- Holds an emergency stop button sunk into a robot's upright panel, so that passing furniture cannot press it but fingers can.
- Datum: button axis, on the back of the panel, in mm.
- Panel: 1.5 thick, with a 57 hole on the axis.
- Three M4 weld studs, 10 long, on a 38 radius at 90°, 210° and 330°. Each has a 5.5 foot and takes a flange nut, 10 across.
- Beside it, a window pane 2 thick lies on the panel's back; its edge is 42 from the axis, toward 0°.
- Button: for a 22 mm panel hole; head 30 across, its top 39 above the mounting face; ring nut 29 across behind.
- The head's top must lie 5 to 12 below the panel's outer face, with at least 10 of finger room round it.
- Push: up to 100 N. Indoors, wiped with disinfectant.
- 1,000 a year.

A deep round cup with a flange is a natural moulding, and 1,000 a year carry a small tool. I choose ABS with 2 mm walls. The cup is the background of a red stop button, so I have it moulded in yellow, as ISO 13850 asks; a grey cup would miss that. The ABS is coloured right through, so there is no paint for the disinfectant to wipe off.

The mounting face lies 48 mm behind the panel's front, so the button's head ends 9 mm below it. The wall has 1° of draft and narrows from 57 mm at the mouth to about 55.4 mm at the floor. That leaves 12.7 mm round the head for fingers.

The floor has a 22.3 mm hole. The flange is 2.5 mm thick and carries three lugs, 13 mm wide, out to the studs; a full disc of their 44.5 mm radius would add plastic and run 2.5 mm into the window pane. Their 6 mm holes clear the studs' feet, so the flange lies flat on the panel.

A 100 N push puts 33 N on each lug. Where it leaves the ring, 33 × 4 mm / (13 × 2.5² / 6 mm³) gives about 10 MPa, which ABS carries.

CAD program (OpenSCAD, mm):

```openscad
// Stop cup, moulded in yellow ABS as the background of a red emergency stop button.

$fn = 96;
eps = 0.01;

STUD_HOLE = 6;  // clears the flange of an M4 weld stud
SKIN = 1.5;
STOP_RECESS_D = 57;
STOP_RECESS_DEEP = 48;
STOP_HOLE = 22.3;
CUP_WALL = 2;
CUP_FLANGE = 2.5;
CUP_STUDS = [for (a = [90, 210, 330]) 38 * [cos(a), sin(a)]];


// Drills down from height z at each of the spots.
module holes(z, spots, diameter, depth) {
    for (spot = spots)
        translate([spot[0], spot[1], z - depth - eps])
            cylinder(d = diameter, h = depth + 2 * eps);
}


// A tapered cup with a rounded floor edge; above carries its wall on past z = 0.
module cup_body(wall = 0, above = 0) {
    mouth = STOP_RECESS_D / 2 + wall;
    deep = STOP_RECESS_DEEP - SKIN;
    floor_z = -deep - wall;
    floor_r = mouth - deep * tan(1);
    radius = 2 + wall;
    draft = atan((mouth - floor_r) / -floor_z);
    centre = [floor_r - radius * tan(45 - draft / 2), floor_z + radius];
    steps = 24;

    rotate_extrude()
        polygon(concat(
            [[0, above], [0, floor_z]],
            [for (i = [0:steps])
                let (a = -90 + (90 - draft) * i / steps)
                centre + radius * [cos(a), sin(a)]],
            [[mouth + above * tan(draft), above]]
        ));
}


// Origin: on the back of the panel; the cup lies toward -z.
module stop_cup() {
    difference() {
        union() {
            translate([0, 0, -CUP_FLANGE])
                linear_extrude(CUP_FLANGE) {
                    circle(r = STOP_RECESS_D / 2 + 5.5);
                    for (stud = CUP_STUDS)
                        hull() {
                            translate(0.7 * stud) circle(d = 13);
                            translate(stud) circle(d = 13);
                        }
                }
            cup_body(CUP_WALL);
        }
        cup_body(above = eps);
        holes(SKIN - STOP_RECESS_DEEP, [[0, 0]], STOP_HOLE, CUP_WALL);
        holes(0, CUP_STUDS, STUD_HOLE, CUP_FLANGE);
    }
}


stop_cup();
```
